Please design the shell half that closes the last pole of a 63 A, 230 V breaker. Take x from the breaker's middle toward the supply cables, y from the deck, and z outward from the seam.

- The outer face may lie at z = 9 mm at most. Inside, the trip coil reaches z = 7.25 and a pawl 7.3.
- A 2 mm pivot pin at (5, 48) ends at z = 7; the latch's hub on it ends at 5.05, and the latch's other boss, 7 mm from the pin, at 5.9.
- A 5.6 mm toggle hub turns at (-9, 60.5).
- Cables enter at x = ±39.5 through mouths 8.4 wide, y = 19 to 25.7, centred on the seam.
- M5 terminal screws stand on the seam at x = ±33.5, with 9.5 mm heads at y = 37.2 to 40.9, and are turned from above.
- 3 mm rivets end here at (-18, 10.5) and (32, 10.5), with 4.6 mm heads that must lie sunk. The next shell has a 5 x 4 mm spigot round the second.
- 2.9 mm tapping screws cross the breaker at (±19.7, 60.5), entering from either side.
- The breaker slides sideways over deck lips 35 wide, y = 3.4 to 4.9.

Arcs of 3 kA occur inside. Volume: 60,000 a year.

The coil reaches 7.25 mm and the outer face may lie at 9, so the floor is at 7.5 mm and the wall is 1.5 mm. Glass-filled V0 nylon keeps so thin a wall stiff, insulates and resists flame.

It is moulded and drawn along the pins. Cable mouths and terminal screw holes are split at the seam, so each is an open notch and the mould needs no slides.

- **Pivot:** a 5 mm boss rises to z = 5.2, leaving the latch 0.15 mm, and holds the last 1.8 mm of the pin.
- **Rivets:** recesses 5.6 mm wide and 1.7 mm deep sink the heads. At the supply end a 5.2 mm socket, 4.3 deep, takes the spigot.
- **Tapping screws:** 2.4 mm holes, so the thread bites whichever side the screw enters.
- **Foot:** a recess 35.4 mm wide clears the lips by 0.2 mm a side, and a fixed hook reaches 1.8 mm under one of them.

Ribs inside seat the current path. The outside has a label field 0.25 mm deep, which leaves 1.25 mm of wall, and a blind plug whose slot leaves 0.8 mm.

The part in CadQuery (millimetres):

```python
"""Lid."""

from math import cos, radians, sin, tan
import cadquery as cq

DRAFT = 0.5
RAIL_W = 35
RAIL_H = 5
FIELD = 0.25
SWING = 68
SENSE_X = 7
SENSE_NOTCH = 1.4
POLE = 18
END, SHOULDER, NOSE, NOSE_TOP, FOOT, KNEE = 39.5, 42.5, 22.5, 64.5, 37, 14.7
TERMINAL = 33.5
RIVETS, PLATE_SCREWS = [(-18, 10.5), (32, 10.5)], [(-19.7, 60.5), (19.7, 60.5)]
RIVET_D = 3
SCREW_BOSS = 5.4
SLEEVE_D, SLEEVE_L, SLEEVE_BOSS = 5, 4, 7  # spigot across the seam, between the supply tongue and its rivet
TOGGLE = (-9, 60.5)
FLOOR, LOW, PAD = 7.5, 4.7, 6.1  # inside of the shell, tops of its ribs
COPPER = 1.5
TONGUE_Y = 26.45
TONGUE_W = 7.5
CAGE_T = 1.5
CAGE_Y = (18.25, 28.05)
COIL_X = -6.4
WIRE = 3.2
YOKE_T = 1
YOKE_Y = 49.8
TIP = (1, 4, 5)
CHUTE_X = -7
CHUTE_L = 13
BIMETAL = (1.5, 43, 6)
BIMETAL_X = 20
LOOP_W = 5.4
ADJUST_Y = 14.3
PIVOT_L, BOSS_Z = 14, 5.2
PIVOT = (5, 48)  # pin of rocker, contact and latch

TONGUE_X = BIMETAL_X + BIMETAL[0] / 2 + COPPER / 2
LOOP_X = TONGUE_X + LOOP_W
FIXED_X = COIL_X + WIRE / 2  # back of the fixed contact
FACE_X = FIXED_X + COPPER + TIP[0]  # where the contacts meet


def plan(rects, discs=()):
    """A sketch of rectangles (x0, x1, y0, y1) and discs (diameter, centre), joined."""
    sketch = cq.Sketch()
    for x0, x1, y0, y1 in rects:
        sketch = sketch.push([((x0 + x1) / 2, (y0 + y1) / 2)]).rect(abs(x1 - x0), abs(y1 - y0))
    for d, centre in discs:
        sketch = sketch.push([centre]).circle(d / 2)
    return sketch.reset().clean()


def box(x0, x1, y0, y1, z0, z1):
    return (
        cq.Workplane()
        .box(abs(x1 - x0), abs(y1 - y0), abs(z1 - z0))
        .translate(((x0 + x1) / 2, (y0 + y1) / 2, (z0 + z1) / 2))
    )


def rods(d, z0, z1, *centres):
    return cq.Workplane("XY", origin=(0, 0, z0)).pushPoints(centres).circle(d / 2).extrude(z1 - z0)


def cones(d, z0, z1, *centres, draft=DRAFT):
    """Rods of diameter d at z0 that narrow toward z1."""
    height = abs(z1 - z0)
    cone = cq.Solid.makeCone(
        d / 2, d / 2 - height * tan(radians(draft)), height, cq.Vector(0, 0, z0), cq.Vector(0, 0, z1 - z0)
    )
    return cq.Workplane().pushPoints(centres).eachpoint(lambda loc: cone.moved(loc))


def drafted(points, z0, z1, draft=DRAFT):
    """A prism over the polygon at z0 that narrows toward z1 and keeps its corners sharp."""
    near = cq.Wire.makePolygon([cq.Vector(x, y, z0) for x, y in points], close=True)
    far = near.offset2D(-abs(z1 - z0) * tan(radians(draft)), "intersection")[0]
    far = far.moved(cq.Location(cq.Vector(0, 0, z1 - z0)))
    return cq.Workplane(obj=cq.Solid.makeLoft([near, far], True))


def corners(x0, x1, y0, y1):
    return [(x0, y0), (x1, y0), (x1, y1), (x0, y1)]


def half_pole():
    """The outer shape of half a pole, from its middle toward -z."""
    rail = RAIL_W / 2 + 0.2  # DIN foot: recess 35.4, a fixed hook and a sprung catch
    points = [
        (-FOOT, 0), (-19.8, 0), (-rail, 3.3), (-rail, RAIL_H), (rail, RAIL_H), (rail, 3.2), (15.7, 3.2), (15.7, 1.8), (17.5, 0),
        (FOOT, 0), (END, KNEE), (END, SHOULDER), (NOSE, SHOULDER), (NOSE, NOSE_TOP), (-NOSE, NOSE_TOP),
        (-NOSE, SHOULDER), (-END, SHOULDER), (-END, KNEE),
    ]
    return drafted(points, 0, -POLE / 2).union(cones(17.6, 0, -POLE / 2, TOGGLE))


def half_shell():
    """Half a pole's shell with the seats of all its parts."""
    wall, sill, lintel = POLE / 2 - FLOOR, CAGE_Y[0] + CAGE_T / 2, TONGUE_Y - COPPER / 2
    barrier = FACE_X + 0.05, FACE_X + 1.4, 44.4, YOKE_Y + 1.3  # between yoke and moving contact
    end, shoulder, nose, top = END - wall, SHOULDER - wall, NOSE - wall, NOSE_TOP - wall
    cavity = [
        (-35.8, 1.2), (-20.6, 1.2), (-19, 3.7), (-19, 6.3), (19, 6.3), (19, 1.2), (35.8, 1.2), (end, KNEE), (end, shoulder),
        (nose, shoulder), (nose, top), (-nose, top), (-nose, shoulder), (-end, shoulder), (-end, KNEE),
    ]
    shell = half_pole().cut(drafted(cavity, 0, -FLOOR)).cut(cones(15, 0, -FLOOR, TOGGLE))
    floor = cq.Workplane("XY", origin=(0, 0, -FLOOR))

    ribs = []
    for x in (-1, 1):  # terminal chambers
        ribs.append((x * 27.7, x * 29.1, sill - 2.9, shoulder + 0.5))
        ribs.append((x * 27.7, x * (end + 0.5), sill - 3.1, sill - CAGE_T - 0.05))
    ribs += [(x - 2.6, x + 2.6, y, top + 0.5) for x, y in PLATE_SCREWS]
    ribs += [
        (FIXED_X - 1.4, FIXED_X - 0.05, 27.8, 31),  # backs the fixed contact
        (LOOP_X - 2.2, LOOP_X - 0.8, 18, 23),  # hold the supply tongue
        (LOOP_X + 0.8, LOOP_X + 3.4, 8.5, 12),
        (-37, -35, 3.55, 8.5),  # channel of the rail catch
        (-37, -18, 7.3, 8.5),
        (-18.95, -16.5, 5.8, 9),
    ]
    bosses = [(5.6, RIVETS[0]), (SLEEVE_BOSS, RIVETS[1])] + [(SCREW_BOSS, c) for c in PLATE_SCREWS]
    shell = shell.union(floor.placeSketch(plan(ribs, bosses)).extrude(FLOOR, taper=DRAFT))

    shell = (
        shell.union(box(-15, -7, YOKE_Y + YOKE_T / 2 + 0.05, YOKE_Y + 1.8, -FLOOR, -LOW))  # yoke
        .union(box(*barrier, -FLOOR, -LOW))
        .union(rods(5, -FLOOR, -BOSS_Z, PIVOT))
    )

    pads = [(-12, -10, 46, YOKE_Y + 1)]
    for x in (-1, 1):  # guides of the cages, stops of the arc chute
        pads.append((x * TERMINAL - 1, x * TERMINAL + 1, 19.5, shoulder + 0.5))
        pads.append((CHUTE_X + x * (CHUTE_L / 2 + 0.1), CHUTE_X + x * (CHUTE_L / 2 + 1.3), 12, 23))
    pads += [(CHUTE_X - 4, CHUTE_X + 4, 24.9, 27), (CHUTE_X - 4, CHUTE_X + 4, 6, 8.1)]
    shell = shell.union(floor.placeSketch(plan(pads, [(8, c) for c in RIVETS])).extrude(FLOOR - PAD))

    shell = shell.cut(cones(SLEEVE_D + 0.2, 0, -SLEEVE_L - 0.3, RIVETS[1]))

    # Openings: cable mouths, tongues, screws, toggle, catch, vent and sensing wire
    for x in (-1, 1):
        mouth = (
            cq.Workplane("YZ", origin=(x * END, (sill + lintel) / 2, 0))
            .rect(lintel - sill + 2.4, 10.8)
            .workplane(offset=-x * 1.2)
            .rect(lintel - sill, 8.4)
            .loft(ruled=True)
        )
        # the screw's head lies captive under the shoulder, out of a finger's reach
        head = cq.Workplane("XZ", origin=(x * TERMINAL, shoulder, 0)).circle(4.9).extrude(4)
        shell = (
            shell.cut(mouth)
            .cut(box(x * (end - 0.05), x * END, sill, lintel, -4.2, 1))
            .cut(box(x * 27, x * 29.2, TONGUE_Y - 0.8, TONGUE_Y + 0.8, -TONGUE_W / 2 - 0.1, 1))
            .cut(head)
            .cut(cq.Workplane("XZ", origin=(x * TERMINAL, SHOULDER, 0)).circle(3.1).extrude(1.7, both=True))
        )
    shell = shell.cut(box(LOOP_X, 29.2, lintel - 1.2, lintel, -TONGUE_W / 2 - 0.1, 1))
    # for the key of the adjusting screw
    shell = shell.cut(cq.Workplane("YZ", origin=(END, ADJUST_Y, 0)).circle(0.9).extrude(10, both=True))

    window = []
    for x, y in ((-2, 12), (-2, 0), (2, 0), (2, 12)):
        a = radians(-x / 2 * SWING / 2)
        window.append((TOGGLE[0] + x * cos(a) - y * sin(a), TOGGLE[1] + x * sin(a) + y * cos(a)))
    for points in (
        window,
        corners(-END, -35, 1.2, 3.55),
        corners(-21, -15, 1.2, 3.55),
        corners(-END, -36, 9, 12),
    ):
        shell = shell.cut(drafted(points, -LOW, 0, -DRAFT))

    shell = (
        shell.cut(box(SENSE_X - SENSE_NOTCH / 2, SENSE_X + SENSE_NOTCH / 2, 4, 8, -SENSE_NOTCH / 2, 4))
        .cut(rods(5.7, -POLE, 0, TOGGLE))
        .cut(cones(RIVET_D + 0.1, -POLE / 2, SLEEVE_L, *RIVETS, draft=-DRAFT))
        # the end plate's screws run through all three shells and tie the nose
        .cut(cones(2.4, -POLE / 2, SLEEVE_L, *PLATE_SCREWS, draft=-DRAFT))
        .cut(rods(2.05, -PIVOT_L / 2 - 0.1, 0, PIVOT))
        .cut(rods(5.6, -POLE / 2, -POLE / 2 + 1.7, *RIVETS))
    )

    # field of the label, blind plug, notch in the foot
    label = box(2.5 - 13, 2.5 + 13, 32 - 23.5, 32 + 23.5, -POLE / 2, -POLE / 2 + FIELD).edges("|Z").fillet(2)
    return (
        shell.cut(label)
        .cut(rods(6.5, -POLE / 2, -POLE / 2 + FIELD, (-15.5, 53)))
        .cut(rods(4.4, -POLE / 2, -8.3, (32, -0.7)))
        .cut(box(-16.4, -14.6, 50.8, 55.2, -POLE / 2, -8.3))
    )


result = half_shell().mirror("XY")
```
